A camera slide's belt pulley and its gearmotor are joined by this part, which runs at up to 100 rpm outdoors, 50 a year. Measured from the front face of the front bearing, two 608 bearings (8 x 22 x 7 mm) occupy 0 to 7 and 15.5 to 22.5 mm; the pulley, 13 mm wide with an 8 mm bore and an M4 set screw at mid-width, lies from -16.5 to -3.5; and a coupling's 8 mm clamp hub lies from 25.5 to 33.5, with the gearmotor's own shaft beginning at 39.5. At a stall the belt pulls 410 N sideways and the torque is 1.3 N m, and a retaining ring of 18.5 mm inside diameter must pass over the part in front of the front bearing.

The pulley overhangs the front bearing's middle by 13.5 mm, so a stall bends the shaft with 410 x 13.5 = 5,500 N mm. At 8 mm diameter that is 110 MPa, which 303 stainless carries, and it needs no coating in the wet.

The journals and the circlip's groove are turned in one chucking, so both journals run true. They are 8.006 mm, a light press in the bearings. The pulley's end is 7.98 mm, so that the pulley slides on.

An 11 mm collar fills the 3.5 mm between pulley and bearing. It locates both, bears only on the inner ring and passes through the retaining ring. Behind the rear bearing a 7.6 mm groove takes a circlip.

A flat, 11 mm long and 3.5 mm from the axis, gives the set screw a positive seat. The far end stops at 36.5 mm, through the clamp hub and 3 mm short of the gearmotor's shaft.

CAD program (CadQuery, mm):

```python
"""Drive shaft, along z with the pulley's end lowest; the front bearing's front face lies at z = -9.5."""

import cadquery as cq

LEAD = 0.5  # lead-in of bores, seats and shaft ends
BELT_Y = -19.5
PULLEY_W = 13
SHAFT_D = 8
BEARING_W = 7
BEARING_Y = (-9.5, 6)
SHAFT_FLAT = 3.5
SEAT_END = BEARING_Y[1] + BEARING_W
PULLEY_Y = BELT_Y - PULLEY_W / 2
CLIP_GROOVE_D = 7.6
CLIP_GROOVE_W = 0.9
DRIVE_SHAFT_END = 27
SHAFT_FLAT_L = 11


def turned(points):
    """An outline of (diameter, z) points, revolved about z."""
    outline = cq.Workplane("XZ").polyline([(d / 2, z) for d, z in points]).close()
    return outline.revolve(360, (0, 0), (0, 1))


def sleeve(outer, inner, length):
    return cq.Workplane("XY").circle(outer / 2).circle(inner / 2).extrude(length)


def shaft_outline(end):
    journal = SHAFT_D + 0.006
    return [(SHAFT_D - 1, PULLEY_Y), (SHAFT_D - 0.02, PULLEY_Y + LEAD), (SHAFT_D - 0.02, PULLEY_Y + PULLEY_W), (11, PULLEY_Y + PULLEY_W), (11, BEARING_Y[0]),
            (journal, BEARING_Y[0]), (journal, end - LEAD), (journal - 1, end)]


def pulley_shaft(end):
    shaft = turned([(0, PULLEY_Y), *shaft_outline(end), (0, end)])  # k5 journals
    groove = sleeve(SHAFT_D + 1, CLIP_GROOVE_D, CLIP_GROOVE_W).translate((0, 0, SEAT_END))
    flat = (
        cq.Workplane("XY", origin=(SHAFT_FLAT, 0, PULLEY_Y))
        .box(SHAFT_D - SHAFT_FLAT, 2 * SHAFT_D, SHAFT_FLAT_L, centered=(False, True, False))
    )
    return shaft.cut(groove).cut(flat)


result = pulley_shaft(DRIVE_SHAFT_END)
```
